On each side of a toothed pulley something must stop the belt from wandering off, 800 pieces a year. It turns with the pulley at about 1,000 rpm, clamped in a 2.15 mm gap between the pulley's end face (68.2 mm across the teeth) and a sealed bearing on the same 50.02 mm journal, which has a 0.5 mm fillet at its root. The bearing's inner ring is 60 mm outside, and its seal and outer ring stand still; so does the 80 mm housing bore around it all, while the belt's back runs at 36.25 mm radius.

Only the bearing's inner ring turns with this washer, so only that ring may be touched. A boss 59 mm across fills the full 2.15 mm gap, and outside it the rim is 1.6 mm thick, which leaves at least 0.55 mm to the seal and outer ring.

The rim is 74 mm across. At 37 mm radius it stands just above the belt's back and stays 3 mm clear of the housing. From the tooth tips outward its face falls back 0.5 mm, so the belt's edge meets a slope and not a corner.

The 50.1 mm bore slides on the journal, and a 0.5 mm chamfer clears the fillet. It is turned from free-cutting steel, belt side first. The boss is then ground to thickness, because it sets the bearing's place. Zinc plating keeps off rust.

CAD program (OpenSCAD, mm):

```openscad
// Guide washer. It lies on the pulley's shoulder at z = 0; its boss bears on the bearing's inner ring only.

$fn = 192;

WIDTH = 80;  // of the housing, along the pulley's axis
LEAD = 0.5;  // lead-in chamfer of bores and shaft ends
CENTRING = 2.5;
PULLEY_D = 68.2;
PULLEY_W = 33.4;
BEARING_W = 16;
GROOVE_W = 2.65;
HUB_L = WIDTH - 2 * (CENTRING + GROOVE_W);
WASHER_T = (HUB_L - PULLEY_W) / 2 - BEARING_W;
WASHER_D = 74;
WASHER_BORE = 50.1;
WASHER_BOSS_D = 59;
WASHER_RIM = 1.6;
WASHER_FLARE = 0.5;

module washer() {
    rotate_extrude()
        polygon([
            [WASHER_BORE / 2, LEAD],
            [WASHER_BORE / 2 + LEAD, 0],
            [PULLEY_D / 2, 0],
            [WASHER_D / 2, WASHER_FLARE],
            [WASHER_D / 2, WASHER_RIM],
            [WASHER_BOSS_D / 2, WASHER_RIM],
            [WASHER_BOSS_D / 2, WASHER_T],
            [WASHER_BORE / 2, WASHER_T]
        ]);
}

washer();
```
